- Lower shell of the right boot of a 520 g toy robot that rolls on hard floors.
- Datum: the floor under the hip; y backward.
- Boot upper: rim at height 16, 72.4 mm wide, y -72 to 42. Its 5.5 mm bosses end at height 33.8, at (±20, -41) and (±25.5, 15).
- Gearbox: 18.4 mm wide, underside at height 12.3 ahead of y 8, bulging down to 2 mm behind that.
- Drive wheel: 28 mm, axle at y 22, from 9.8 to 17.8 mm outboard of the middle.
- Front roller: 10 mm diameter, 7 mm wide, on a 2 x 20 mm pin at y -43, height 5. It carries 1 N. The gearbox holds the pin down from above.
- Tipped back on its wheels, the robot falls at 15°; the sole must catch it earlier.
- 100,000 a year.

Wheel, roller and gearbox belly all have to show through, so this ABS tray has two windows and gets its stiffness from its rim and towers. Walls are 1.5 mm and the underside sits 3.5 mm off the floor.

The roller's pin lies in an upward-facing half seat, ready for the gearbox to close it. A guard on each side stands 0.4 to 0.7 mm from the roller and ends 2.6 mm above the floor, which keeps the roller centred.

Under the heel, on the inboard side away from the wheel, is a rounded skid 2.4 mm off the floor. The flat of its foot ends 13.8 mm behind the axle and 11.6 mm below it. Tipped 11°, that edge is 11.6 cos 11° + 13.8 sin 11° = 14 mm below, the wheel's radius, so it touches before the robot falls.

Two cradle ribs, at y -28 and 0, support the gearbox. Four towers rise to height 35. Their sockets take the upper's bosses and their wells hide the screws from below. Injection moulded, it opens straight up and down.

CAD program (CadQuery, mm):

```python
"""Right sole."""

import math
import cadquery as cq

RIB = 1.3
DRAFT, RIB_DRAFT, DOME_DRAFT = 1, 0.6, 1.5
LIP = 1.2
PLAY = 0.2
DEEP = 60  # further than any shell reaches from its seam
CLEAR = 2.9
BOSS = 5.5
WELL, TOWER, SEAT = 5.6, 8.2, 1.6  # a screw's well, the tube round it and the floor under its head
FOOT_WIDE, TOE, FOOT_SEAM, SOLE_BOTTOM = 72.4, -72, 16, 3.5
HEEL = 42
FOOT_SQUARE, SOLE_FULL, SOLE_CROWN = 2.7, 1.45, (-10, 10, -36, 26)
FOOT_SCREWS, FOOT_JOINT = [(s * x, y) for s in (-1, 1) for x, y in ((20, -41), (25.5, 15))], 35
GUARD, GUARD_BOTTOM = (3.8, 11.6), 2.6  # the idler runs between two guards and stands out under them
SKID, SKID_D, SKID_ROUND, SKID_GAP = (-15.5, 34.5), 7, 2.2, 2.4  # a heel skid meets the floor at a tilt of 11 degrees, short of the 15 at which the robot would fall
IDLER_Y = -43
IDLER_D = 10
IDLER_PIN = 20
SOLE_WALL = 1.5
BOX_CRADLES = (-28, 0)
NOSE = 3.6
AXLE_AT = (22, 14)
SHAFT = 2
BOX_BACK = 34.4
BOX_UNDER = 12.3
BOX_OUT = 9.2
WHEEL_D = 28
WHEEL_WIDE = 8
WHEEL_IN = 9.8


def grade(degrees):
    return math.tan(math.radians(degrees))


def rect(x0, x1, y0, y1):
    (x0, x1), (y0, y1) = sorted((x0, x1)), sorted((y0, y1))
    return [(x0, y0), (x1, y0), (x1, y1), (x0, y1)]


def shrunk(outline, by):
    """A polygon with each side moved inward."""
    points = [cq.Vector(*p) for p in outline]
    inward = [cq.Vector(0, 0, 1).cross(b - a).normalized() for a, b in zip(points, points[1:] + points[:1])]
    return [p + (a + b) * (by / (1 + a.dot(b))) for p, a, b in zip(points, inward[-1:] + inward[:-1], inward)]


def stations(outline, by, count=40):
    """Evenly spaced points on the smooth curve through an outline, moved inward."""
    curve = cq.Edge.makeSpline([cq.Vector(*p) for p in outline], periodic=True)
    return [curve.positionAt(k / count) + cq.Vector(0, 0, 1).cross(curve.tangentAt(k / count)) * by for k in range(count)]


def hoop(points, z):
    lifted = [p + cq.Vector(0, 0, z) for p in points]
    return cq.Wire.assembleEdges([cq.Edge.makeSpline(lifted, periodic=True, parameters=list(range(len(points) + 1)))])


def tapered(outline, z0, z1, draft=DRAFT):
    """A prism that has the outline at z0 and narrows toward z1 by the draft."""
    ends = [(z0, 0), (z1, abs(z1 - z0) * grade(draft))]
    foot, top = ([cq.Vector(p.x, p.y, z) for p in shrunk(outline, by)] for z, by in ends)
    sides = [(foot[k - 1], foot[k], top[k], top[k - 1]) for k in range(len(outline))]
    faces = [cq.Face.makeFromWires(cq.Wire.makePolygon(list(corners), close=True)) for corners in (foot, top, *sides)]
    return cq.Solid.makeSolid(cq.Shell.makeShell(faces))


def cone(at, d, z0, z1, draft=RIB_DRAFT):
    """A round pin of diameter d at z0 that narrows toward z1 by the draft."""
    high = abs(z1 - z0)
    return cq.Solid.makeCone(d / 2, d / 2 - high * grade(draft), high, cq.Vector(*at, z0), cq.Vector(0, 0, math.copysign(1, z1 - z0)))


def dome(rim, crown, deep, full, wall=0, past=0):
    """A smooth half body: the rim at Z = 0, drawn in to a flat crown (x0, x1, y0, y1) that deep. full: 2 is elliptic, more is squarer.
    With a wall it is the room inside, which may run past the seam."""
    outer, edge, deep = stations(rim, 0), stations(rim, wall), deep - wall
    (x0, x1), (y0, y1) = ((min(v), max(v)) for v in ([p.x for p in outer], [p.y for p in outer]))
    top = [
        cq.Vector(
            crown[0] + (crown[1] - crown[0]) * (p.x - x0) / (x1 - x0),
            crown[2] + (crown[3] - crown[2]) * (p.y - y0) / (y1 - y0),
            0,
        )
        for p in outer
    ]
    levels = [(1, -past / deep)] if past else []
    for k in range(11):
        c, s = math.cos(k * math.pi / 20), math.sin(k * math.pi / 20)
        reach = (abs(c) ** full + s ** full) ** (-1 / full)
        levels.append((c * reach, s * reach))
    lean = deep * grade(DOME_DRAFT)
    return cq.Solid.makeLoft([hoop([t + (e - t - (e - t).normalized() * (lean * g)) * f for e, t in zip(edge, top)], -deep * g) for f, g in levels])


def foot_plan():
    turns = [math.pi / 2 + k * math.pi / 12 for k in range(24)]
    full = lambda v: math.copysign(abs(round(v, 9)) ** (2 / FOOT_SQUARE), v)
    return [(FOOT_WIDE / 2 * full(math.cos(t)), (TOE + HEEL) / 2 + (HEEL - TOE) / 2 * full(math.sin(t))) for t in turns]


def foot_skin(wall=0, past=0):
    """The sole, with its seam at Z = 0."""
    return dome(foot_plan(), SOLE_CROWN, FOOT_SEAM - SOLE_BOTTOM, SOLE_FULL, wall, past)


UP = -FOOT_SEAM  # adds to a height above the floor


def sole_windows():
    """The gearbox's belly, the drive wheel and the idler show through the sole."""
    y, reach = AXLE_AT[0], WHEEL_D / 2 + 0.4
    drive = [
        (-BOX_OUT - 0.3, 9),
        (BOX_OUT, 9),
        (BOX_OUT, y - reach),
        (WHEEL_IN + WHEEL_WIDE + 1, y - reach),
        (WHEEL_IN + WHEEL_WIDE + 1, y + reach),
        (BOX_OUT, y + reach),
        (BOX_OUT, BOX_BACK + 0.4),
        (-BOX_OUT - 0.3, BOX_BACK + 0.4),
    ]
    idler = rect(-GUARD[0], GUARD[0], IDLER_Y - IDLER_D / 2 - 0.6, IDLER_Y + IDLER_D / 2 + 0.6)
    return [tapered(outline, UP + 1, -1, draft=-3) for outline in (drive, idler)]


def make_left_sole():
    guards = [rect(s * (GUARD[0] - 0.5), s * GUARD[1], IDLER_Y - 3.6, IDLER_Y + 3.6) for s in (1, -1)]
    joint = FOOT_JOINT + UP

    # the room inside, which spares the towers, cradles and guards
    room = cq.Workplane(obj=foot_skin(SOLE_WALL, 1))
    for at in FOOT_SCREWS:
        room = room.cut(cone(at, TOWER, joint, UP, -RIB_DRAFT))
    for y in BOX_CRADLES:
        room = room.cut(tapered(rect(-BOX_OUT - 2.4, BOX_OUT + 2.4, y - RIB / 2, y + RIB / 2), -0.5, UP, draft=-RIB_DRAFT))
    room = room.union(tapered(rect(-BOX_OUT - 0.1, BOX_OUT + 0.1, BOX_CRADLES[0] - 2, BOX_CRADLES[1] + 2), BOX_UNDER + UP, 0, draft=-DRAFT))
    for guard in guards:
        room = room.cut(tapered(guard, IDLER_D - 1 + UP, UP, draft=-RIB_DRAFT))
    room = room.union(cone(SKID, SKID_D - 2 * SOLE_WALL, SKID_GAP + SKID_ROUND + UP, -1, -3))

    # the skin with its guards and heel skid
    sole = cq.Workplane(obj=foot_skin())
    for guard in guards:
        prism = cq.Workplane(obj=tapered(guard, SOLE_BOTTOM + 2.5 + UP, GUARD_BOTTOM + UP, draft=2))
        sole = sole.union(prism.edges("not #Z").fillet(0.8))
    skid = cq.Workplane(obj=cone(SKID, SKID_D, SKID_GAP + UP, -2, -3))
    sole = sole.union(skid.faces("<Z").edges().fillet(SKID_ROUND))
    sole = sole.cut(room)

    # screw towers, with a socket at the top and a well from below
    for at in FOOT_SCREWS:
        sole = sole.union(cone(at, TOWER, joint, 0, -RIB_DRAFT))
    for at in FOOT_SCREWS:
        sole = sole.cut(cone(at, BOSS + PLAY, joint - LIP, joint + 1, -DRAFT))
        sole = sole.cut(cone(at, WELL, joint - LIP - SEAT, joint - LIP - DEEP, -RIB_DRAFT))
    sole = sole.cut(
        cq.Workplane("XY", origin=(0, 0, joint - LIP + 1))
        .pushPoints(FOOT_SCREWS)
        .circle(CLEAR / 2)
        .extrude(-(SEAT + 2))
    )

    for window in sole_windows():
        sole = sole.cut(window)

    # the idler's pin drops into a notch that is open at the top
    r = (SHAFT + 0.1) / 2
    seat = (
        cq.Workplane("YZ", origin=(-IDLER_PIN / 2 - 0.2, IDLER_Y, IDLER_D / 2 + UP))
        .moveTo(-r, 0)
        .threePointArc((0, -r), (r, 0))
        .lineTo(r + 0.2, 3)
        .lineTo(-r - 0.2, 3)
        .close()
        .extrude(IDLER_PIN + 0.4)
    )
    nose = rect(-IDLER_PIN / 2 - 0.2, IDLER_PIN / 2 + 0.2, IDLER_Y - NOSE / 2 - 0.1, IDLER_Y + NOSE / 2 + 0.1)
    return sole.cut(seat).cut(tapered(nose, IDLER_D / 2 + 0.8 + UP, -1, draft=-DRAFT))


part = make_left_sole()

result = part.mirror("YZ")
```
